At the back of an incubator's door is a pocket with a circuit board. It needs a cover, 600 a year. Take the pocket's lower left corner as zero, seen from the door's front.

The pocket is 173 mm wide and 196 mm high. M4 inserts in the foam round it are at x = 12 and 163, at both y = −8 and y = 204. An eight-core cable, 6 mm thick, leaves at x = 149, y = 52 through a bought strain relief for a hole of 11.1 mm with two flats 10 mm apart; it is flexed each time the door opens. A door gasket ends at x = −9, the door's rounded edge begins at x = 188, and a hinge leaf at y = 215. The cover must lie flush. Detergent and ethanol are wiped over it.

The cover only closes a pocket and holds a cable, so a flat lasered sheet is enough. Stainless 304 needs no coating under ethanol, and 1.21 mm is stiff enough over this pocket while it needs only a shallow recess to lie flush.

It is 187 × 228 mm with 4 mm corners. That overlaps the pocket by 5 mm at the left, 9 mm at the right and 16 mm above and below, where the inserts are. It still stays 3 mm or more from gasket, hinge leaf and the door's rounded edge.

Four 4.5 mm holes take the M4 screws. The cable's hole has the 11.1 mm diameter and the two flats that the strain relief asks for. The flats stop the relief from turning, so the moving cable pulls on the sheet and not on the board's plug.

The part in OpenSCAD (millimetres):

```openscad
// Key board cover, seen from the door's front: its middle is at the origin, its outer face at z = 0.
// LID_X, LID_Z, LID_SCREWS and LOOM have another zero: in them the pocket's lower left corner is [203, 468].

$fn = 96;

SHEET = 1.21;
CLEAR = 4.5;  // M4
LID_X = [198, 385];  // cover over the key board
LID_Z = [452, 680];
LID_SCREWS = [for (x = [215, 366], z = [LID_Z[0] + 8, LID_Z[1] - 8]) [x, z]];
LOOM = [352, 520];
RELIEF_HOLE = [11.1, 10];  // diameter, across flats
LID_CORNER = 4;

function mid(span) = (span[0] + span[1]) / 2;
function size(span) = span[1] - span[0];

module flatted(d, flats) {
    intersection() {
        circle(d = d);
        square([2 * d, flats], center = true);
    }
}

module rounded_rectangle(x, y, r) {
    offset(r = r)
        square([x - 2 * r, y - 2 * r], center = true);
}

module lid() {
    linear_extrude(SHEET)
        difference() {
            rounded_rectangle(size(LID_X), size(LID_Z), LID_CORNER);
            translate([-mid(LID_X), -mid(LID_Z)]) {
                for (p = LID_SCREWS)
                    translate(p) circle(d = CLEAR);
                translate(LOOM) flatted(RELIEF_HOLE[0], RELIEF_HOLE[1]);
            }
        }
}

lid();
```
